Under the pallets of a laser cutter, sheet-steel roofs shed slag into bays, and the smoke is drawn from one bay at a time. Design the partition that stands on a roof's ridge and keeps the air of two bays apart.

Take the ridge as zero height. It is 3 mm steel, folded to slopes of 45 degrees with an outside radius of 6 mm. At each end of the ridge runs a steel track. The tracks' inner faces are 2266 mm apart, their undersides 63 mm and their tops 103 mm above the ridge. The lower pallet rolls on these tops. Its wheel flanges hang 6 mm below them, 3 to 9 mm inside the tracks' faces. The underside of its frame is level with the tops, and its slats start 30 mm higher. The upper pallet takes turns with it, and has its underside 255 mm above the ridge.

The partition meets sparks, hot slag and falling offcuts. It should close as much of the height as it can. We need 240 a year.

The partition has to fill a long, low gap and survive hot slag, so a plain flat bar does the job: S235, 90 x 5 mm, sawn to 2264 mm. It needs no folds or holes, and it welds to the ridge and to both tracks. The tracks are 2266 mm apart, and a bar of that length has no play: if it comes out slightly long, it won't go in. So I leave 1 mm at each end, which the end welds bridge.

The wheel flanges set the height. They come down to 103 - 6 = 97 mm above the ridge, so a 90 mm bar passes 7 mm under them. That leaves a slit of 13 mm below the lower pallet's frame, and 43 mm below its slats, which leaks a little air between bays. I accept that, because a notch at each end for the flanges would mean a cutting step for a few millimetres of height. With the upper pallet in, 255 - 90 = 165 mm stay open, and much more air passes. A fixed wall can't close that, since the lower pallet has to roll through there.

At 90 mm the bar also overlaps each track's face by 27 mm, which gives the end welds their length. The narrow 5 mm top edge offers slag little to settle on.

CAD program (OpenSCAD, mm):

```openscad
// Bay wall. Stands on a deflector's ridge, and parts two bays up to the lower pallet.

$fn = 96;

bay_wall = [5, 90];
track_x = 1148;
track = [30, 40];
play = 1;  // at each end, so that the bar goes in between the tracks; the end welds bridge it

half = track_x - track[0] / 2 - play;

translate([-half, -bay_wall[0] / 2, 0])
    cube([2 * half, bay_wall[0], bay_wall[1]]);
```
